- Holds the motor's stator, the rear shaft bearing and the brake in line behind a robot joint's gear.
- Datum: the gear's rear face; distances run backward from it.
- Gear: a 70 mm pilot, 2 mm long, and three M4 threads on 79 mm at 30, 150 and 270°.
- Stator: 70 mm across, glued in, core from 10 to 28 mm, windings to 33 mm.
- Bearing: 20 x 32 x 7 mm, from 34 to 41 mm; its outer ring must float.
- Brake: seats at 42.5 mm with a 32 mm spigot, 1.3 mm long, and three M3 screws on 53 mm at 90, 210 and 330°.
- Motor leads leave at radius 29 mm, 236°; a sensor lead passes on the 79 mm circle at 65°.
- Everything enters through an 88 mm bore.
- Torque: 1.25 N m motor, 1.6 N m brake. The stator's heat must get out.
- 120 a year.

Stator, bearing and gear must share one axis, or the rotor runs out of true in its gap. A cup turned from 6061-T6 bar does that: the stator's and the bearing's seats are bored in one chucking. Aluminium also leads the motor's heat outward.

The 70.04 mm bore serves twice. Its mouth fits the gear's pilot, and further in it takes the stator, which stops on a 1 mm ledge at 28 mm. A 68 mm bore then clears the windings.

The 8.5 mm floor has a 32.02 mm through bore. The bearing floats in it, and the brake's spigot enters from behind, so no separate seat is needed.

Outside it measures 87.4 mm, which passes the 88 mm bore. The wall just holds the 4.5 mm screw holes, with about 2 mm on each side. M3 threads for the brake and the two lead holes complete it.

The model, in FreeCAD:

```python
"""Motor carrier 25. z = 0 is the gear's output face; the gear's rear face, the brief's datum, lies at z = -48.5, and backward is -z. Angles run anticlockwise, seen from the gear."""

import math
import FreeCAD as App
import Part
from FreeCAD import Vector

CLEAR = {2.5: 2.9, 3: 3.4, 4: 4.5, 5: 5.5, 6: 6.6, 8: 9.0}
BREAK = 0.4  # lead-in chamfer of turned pieces
GLUE = 0.04  # play of a glued round seat
CARRIER_ANGLES = (30, 150, 270)
BRAKE_ANGLES = (90, 210, 330)
PUSH_FIT = 0.02
LEAD_HOLE, LEAD_ANGLE, SENSOR_ANGLE = 6.5, 236, 65  # ways of the motor's and the torque sensor's leads
BOARD_PCD = 53

stub = 6
bearing = (20, 32, 7)
body = 88
rear = -48.5
motor = 70
stack = 18
carrier_pcd = 79
carrier_m = 4
brake_thread = 9
lead_r = 29

input_end = rear - stub
stack_top = input_end - 4
rotor_end = input_end - stack - 6
floor = rotor_end - 4
back = floor - bearing[2] - 1.5


def rod(d, z0, z1):
    return Part.makeCylinder(d / 2, abs(z1 - z0), Vector(0, 0, min(z0, z1)))


def tapped(m, thread):
    """A tapped hole from z = 0 downward. Here its 9 mm of thread runs right through the 8.5 mm floor."""
    return rod(m, 0, -thread)


def circle_of(pcd, angles):
    """Points on a bolt circle."""
    return [(pcd / 2 * math.cos(math.radians(a)), pcd / 2 * math.sin(math.radians(a))) for a in angles]


def stepped(top, steps, inside=False, edge=BREAK):
    """(diameter, z) down a shaft or bore whose steps are (diameter, lower end), with a chamfer on each outer corner."""
    way, points = -1 if inside else 1, []
    for k, (d, low) in enumerate(steps):
        rise = [way * (d - steps[i][0]) / 2 if 0 <= i < len(steps) else 9 for i in (k - 1, k + 1)]
        first, last = (edge if r > edge + 0.15 else 0 for r in rise)
        points += [(d - 2 * way * first, top), (d, top - first)] if first else [(d, top)]
        points += [(d, low + last), (d - 2 * way * last, low)] if last else [(d, low)]
        top = low
    return points


def turned(outer, inner):
    points = [Vector(d / 2, 0, z) for d, z in outer + inner[::-1]]
    section = Part.Face(Part.makePolygon(points + points[:1]))
    return section.revolve(Vector(0, 0, 0), Vector(0, 0, 1), 360)


def carrier_profile():
    bores = [(motor + GLUE, stack_top - stack), (motor - 2, floor), (bearing[1] + PUSH_FIT, back)]
    return stepped(rear, [(body - 0.6, back)]), stepped(rear, bores, True, 0.3)


carrier = turned(*carrier_profile())

holes = []
for x, y in circle_of(carrier_pcd, CARRIER_ANGLES):
    holes.append(rod(CLEAR[carrier_m], rear, back).translated(Vector(x, y, 0)))
for x, y in circle_of(BOARD_PCD, BRAKE_ANGLES):
    hole = tapped(3, brake_thread).rotated(Vector(0, 0, 0), Vector(1, 0, 0), 180)
    holes.append(hole.translated(Vector(x, y, back)))
for x, y in circle_of(2 * lead_r, [LEAD_ANGLE]):
    holes.append(rod(LEAD_HOLE, back, floor).translated(Vector(x, y, 0)))
for x, y in circle_of(carrier_pcd, [SENSOR_ANGLE]):
    holes.append(rod(CLEAR[carrier_m], rear, back).translated(Vector(x, y, 0)))

result = carrier.cut(holes)
Part.show(result)
```
